Inside the roll joint of a robot's forearm, five cables pass through a hollow shaft that spins at up to 2,830 rpm. Design the shield between them.

It fastens to the joint's slow output, which turns ±180° with the forearm. Distances run backward from the output's end face. In that face are a Ø30 recess, 2 mm or more deep, and four M3 threads on Ø38. The spinning shaft has a Ø21 bore and lies from 3 to 87.5; the cables must be covered for its whole length.

The cables form a bundle Ø14.4. They are drawn through from either end at assembly and move a little with every turn. In front of the face they lie coiled in a plastic sleeve of 51 mm bore, which your piece has to hold by a push fit; the space there is Ø60.

No lubricant, no sharp edges, some warmth from the gearing. One per robot, 300 robots a year.

Between a Ø14.4 bundle and a Ø21 spinning bore there are 3.3 mm a side for a wall and two gaps. I give the tube a 16 mm bore and a 19 mm outside: a 1.5 mm wall, 0.8 mm round the cables and 1 mm to the shaft.

Acetal suits it. It slides on cable jackets without lubricant, and it does little harm if it ever brushes the shaft. It turns cleanly from rod, though a wall this thin has to be cut in stages with full rod close behind the tool.

The tube is 94 mm long, so it ends 6.5 mm past the shaft and no cable can touch the shaft's rim. A Ø30 spigot, 2 mm long, centres it in the recess. Four M3 screws hold its 5 mm flange.

The flange is Ø51.16, a light press in the 51 mm sleeve. The bore flares to 21 mm through the flange, where the cables spread into their coil, and opens slightly at the rear. The cables are drawn in over the bore's corners at the two end faces. Left as turned, about 113° in front and 105° at the rear, these would miss "no sharp edges", so both are rounded to 0.3 mm. At the rear that takes 0.23 mm of the 0.4 mm rim.

CAD program (CadQuery, mm):

```python
"""Guard tube."""

import cadquery as cq

LEAD_IN = 0.5
CLEARANCE = {3: 3.4, 4: 4.5, 5: 5.5, 6: 6.6, 8: 9, 10: 11, 16: 18}

J4_SHAFT = 30
COIL_SLEEVE = (51, 54, 160)  # bore, diameter, length


def shaft(d):
    """Radius of a spigot or journal in an H7 bore of that size."""
    return d / 2 - 0.02


def broken(radius, low, high):
    """A diameter with a chamfer at each end, listed upward."""
    return [(radius - LEAD_IN, low), (radius, low + LEAD_IN), (radius, high - LEAD_IN), (radius - LEAD_IN, high)]


GUARD_D, GUARD_BORE, GUARD_LENGTH, GUARD_FLANGE, GUARD_THICK, GUARD_RING = 19, 16, 94, COIL_SLEEVE[0] + 0.16, 5, (38, 4)
GUARD_OUTSIDE = [*broken(GUARD_FLANGE / 2, -GUARD_THICK, 0)[:2], (GUARD_FLANGE / 2, 0), (shaft(J4_SHAFT), 0), *broken(shaft(J4_SHAFT), 0, 2)[2:], (GUARD_D / 2, 2),
                 (GUARD_D / 2, GUARD_LENGTH - 0.3), (GUARD_D / 2 - 0.3, GUARD_LENGTH)]
GUARD_INSIDE = [(GUARD_BORE / 2 + 0.8, GUARD_LENGTH), (GUARD_BORE / 2, GUARD_LENGTH - 3), (GUARD_BORE / 2, 1), (GUARD_BORE / 2 + 2.5, -GUARD_THICK)]

result = (
    cq.Workplane("XZ")
    .polyline(GUARD_OUTSIDE + GUARD_INSIDE)
    .close()
    .revolve(360, (0, 0, 0), (0, 1, 0))
    # both mouths are rounded for the cables
    .faces(">Z").edges(cq.selectors.RadiusNthSelector(0)).fillet(0.3)
    .faces("<Z").edges(cq.selectors.RadiusNthSelector(0)).fillet(0.3)
    .faces("<Z").workplane(origin=(0, 0, -GUARD_THICK))
    .polarArray(GUARD_RING[0] / 2, 180 / GUARD_RING[1], 360, GUARD_RING[1])
    .hole(CLEARANCE[3], GUARD_THICK)
)
```
